The last shaft of a wing servo turns the control arm and the position sensor. Z runs along its axis from the case's underside; mm.

- Pinion: 10 teeth, module 0.25, 25°, shift +0.25, centre 4.125 away (up to 0.02 short), Z 14.35–15.72; reduction 2.3. Wheel room: radius 3.1, Z 14.35–15.75.
- Ball bearing: bore 2, Z 11–12.5. Bush: bore 4, Z 15.73–16.43, takes outward thrust.
- Other wheels come within 1.29 of the axis, Z 12.6–14.35.
- Sensor shaft: 1.2 with a 0.3 flat, sprung, tip Z 12.3.
- Arm: 15-tooth nominal 4 spline above Z 16.6, M2 screw.
- Frame stops, faces 0.4 behind the axis, radius 2.6–3.08, Z 13.6–14.35, must halt it 90° either way.
- 0.177 N·m; 29 N sideways at Z 18.3; 50 N inward.
- Finest hob: module 0.3.
- 5,000 a year, greased.

Wheel, shaft and spline in one piece leave no joint to slip under 0.177 N·m. The hob can't cut module 0.25, so I mould the piece in 16MnCr5 by metal injection, then case-harden it up to the journal.

The wheel has 23 teeth, 1.2 mm wide and 6.1 mm over the tips. Thinning them by 0.03 mm lets the centres close by 0.032 mm, which covers the 0.02 mm of the seats and some scatter of the moulding.

The bearing surfaces are ground: 1.996 mm in the ball bearing and 3.992 mm in the bush. Between them the shaft is 2.4 mm, which clears the nearest wheel by 0.09 mm and rests on the bearing's inner ring for inward thrust.

A lug 0.8 mm wide hangs under the wheel and reaches radius 3.0, where it meets the stops. The foot has a flatted socket for the sensor. The spline measures 3.9 mm over its crests and is tapped M2, 3.3 mm deep.

The model, in CadQuery:

```python
"""Output gear. Wheel, bearing journal and spline in one. With stock it is the moulded blank, before drilling, broaching and grinding."""

import math
import cadquery as cq

HEIGHT = 16.6
LEAD_IN, ENTRY = 0.1, 0.2  # chamfers of holes, and of lips and mouths: what walls of 0.4 leave room for
ARM_D = 2.0
ARM_PITCH = 0.4
ARM_TAP_DEPTH, ARM_DRILL_DEPTH = 3.3, 3.9
STAGES = [
    (0.125, 12, 37, 0.4),
    (0.125, 12, 44, 0.35),
    (0.14, 12, 38, 0.4),
    (0.2, 9, 26, 0.8),
    (0.25, 10, 23, 1.2),
]
BACKLASH = [0.025, 0.025, 0.02, 0.03, 0.03]  # taken off the wheels: room for the scatter of sintering and of the seats
PRESSURE_ANGLE, SHIFT, ADDENDUM = 25, 0.25, 0.95  # pinions shifted out, wheels in; in modules
DECK_Z = 12.0
WHEEL_GAP = 0.1
LEVELS = [DECK_Z + WHEEL_GAP + sum(s[3] + WHEEL_GAP for s in STAGES[:k]) for k in range(len(STAGES))]
WHEEL_TOP = LEVELS[4] + STAGES[4][3]
SPLINE_TEETH, SPLINE_D, SPLINE_ROOT_D, SPLINE_TOP = 15, 3.9, 3.3, 19.3
SPLINE_CREST, SPLINE_FOOT, SPLINE_CHAMFER, SPLINE_TAPER = 0.2, 0.55, 0.35, 0.5
NECK_D = 3.4
BUSH_L = 0.7
OUTPUT_END_PLAY = 0.08  # between the wheel and the bush, so that the case screws never clamp the bearing
BUSH_Z = WHEEL_TOP + OUTPUT_END_PLAY
JOURNAL_D, JOURNAL_TOP = 3.992, BUSH_Z + BUSH_L
RECESS_Z = LEVELS[1] - WHEEL_GAP
OUTPUT_HUB_D, OUTPUT_HUB_Z, SHOULDER_D, SOCKET_DEPTH = 1.996, 11.05, 2.4, 1.5
STOP_W, STOP_H, STOP_R = 0.8, 0.75, 3.0  # a lug under the wheel meets the frame's lip at 90 degrees either way
POT_SHAFT_D = 1.2
POT_FLAT = 0.3


def level(z):
    return cq.Workplane("XY", origin=(0, 0, z))


def turned(*points):
    """A solid of revolution about Z, from the (radius, z) corners of its section."""
    return cq.Workplane("XZ").polyline(points).close().revolve(360, (0, 0, 0), (0, 1, 0))


def gear_outline(z, module, teeth, shift, thinning=0.0):
    """Involute spur teeth with fully rounded roots, one of them on +X."""
    alpha = math.radians(PRESSURE_ANGLE)
    pitch_r = module * teeth / 2
    base_r = pitch_r * math.cos(alpha)
    tip_r = pitch_r + module * (ADDENDUM + shift)
    form_r = max(base_r, pitch_r - module * (ADDENDUM - shift))
    thickness = module * (math.pi / 2 + 2 * shift * math.tan(alpha)) - thinning

    def flank(r, side, tooth):
        roll = math.acos(min(1, base_r / r))
        half = thickness / 2 / pitch_r + math.tan(alpha) - alpha - math.tan(roll) + roll
        angle = math.tau * tooth / teeth + side * half
        return r * math.cos(angle), r * math.sin(angle)

    radii = [form_r + (tip_r - form_r) * k / 5 for k in range(6)]
    outline = level(z).moveTo(*flank(form_r, -1, 0))
    for tooth in range(teeth):
        middle = math.tau * tooth / teeth
        rising = [flank(r, -1, tooth) for r in radii]
        falling = [flank(r, 1, tooth) for r in reversed(radii)]
        outline = (
            outline.spline(rising[1:], includeCurrent=True)
            .threePointArc((tip_r * math.cos(middle), tip_r * math.sin(middle)), falling[0])
            .spline(falling[1:], includeCurrent=True)
            .tangentArcPoint(flank(form_r, -1, tooth + 1), relative=False)
        )
    return outline.close()


stock = 0.0

# Spline
gear = level(JOURNAL_TOP).circle(SPLINE_ROOT_D / 2).extrude(SPLINE_TOP - JOURNAL_TOP)
foot = SPLINE_ROOT_D / 2 - LEAD_IN / 2
tooth = (
    level(JOURNAL_TOP)
    .polyline([
        (foot, -SPLINE_FOOT / 2),
        (SPLINE_D / 2, -SPLINE_CREST / 2),
        (SPLINE_D / 2, SPLINE_CREST / 2),
        (foot, SPLINE_FOOT / 2),
    ])
    .close()
    .extrude(SPLINE_TOP - JOURNAL_TOP)
)
for k in range(SPLINE_TEETH):
    gear = gear.union(tooth.rotate((0, 0, 0), (0, 0, 1), 360 * k / SPLINE_TEETH))
crest = SPLINE_D / 2 + LEAD_IN / 2
gear = gear.cut(turned(
    (crest, SPLINE_TOP - SPLINE_CHAMFER - LEAD_IN / 2),
    (crest, SPLINE_TOP),
    (SPLINE_D / 2 - SPLINE_CHAMFER, SPLINE_TOP),
))
if not stock:
    gear = gear.cut(turned(
        (crest, JOURNAL_TOP),
        (crest, HEIGHT + SPLINE_TAPER + LEAD_IN),
        (NECK_D / 2, HEIGHT),
    ))

# Hub, shoulder and journal
hub, journal = OUTPUT_HUB_D / 2 + stock, JOURNAL_D / 2 + stock
gear = gear.union(turned(
    (0, OUTPUT_HUB_Z),
    (OUTPUT_HUB_D / 2 - ENTRY, OUTPUT_HUB_Z),
    (hub, OUTPUT_HUB_Z + ENTRY + stock),
    (hub, RECESS_Z),
    (SHOULDER_D / 2, RECESS_Z),
    (SHOULDER_D / 2, WHEEL_TOP),
    (journal, WHEEL_TOP),
    (journal, JOURNAL_TOP),
    (NECK_D / 2, HEIGHT),
    (0, HEIGHT),
))

# Wheel and stop lug
module, _, teeth, width = STAGES[4]
gear = gear.union(gear_outline(LEVELS[4], module, teeth, -SHIFT, BACKLASH[4]).extrude(width))
lug = (
    level(LEVELS[4] - STOP_H)
    .box(STOP_R, STOP_W, STOP_H, centered=(False, True, False))
    .edges("|Z")
    .fillet(LEAD_IN / 2)
)
gear = gear.union(lug)

# Socket for the potentiometer's flatted shaft, its flat toward +X
socket_r = POT_SHAFT_D / 2 - 2 * stock
flat_x = socket_r - POT_FLAT
flat_y = math.sqrt(socket_r**2 - flat_x**2)
socket = (
    level(OUTPUT_HUB_Z)
    .moveTo(flat_x, -flat_y)
    .lineTo(flat_x, flat_y)
    .threePointArc((-socket_r, 0), (flat_x, -flat_y))
    .close()
    .extrude(SOCKET_DEPTH)
)
gear = gear.cut(socket)

if not stock:
    gear = gear.cut(level(SPLINE_TOP).circle(ARM_D / 2).extrude(-ARM_TAP_DEPTH))
    # A blind drilled hole with the drill's point
    drill_d, drill_end = ARM_D - ARM_PITCH, SPLINE_TOP - ARM_DRILL_DEPTH
    gear = gear.cut(turned(
        (0, SPLINE_TOP),
        (drill_d / 2, SPLINE_TOP),
        (drill_d / 2, drill_end),
        (0, drill_end - 0.3 * drill_d),
    ))

result = gear
```
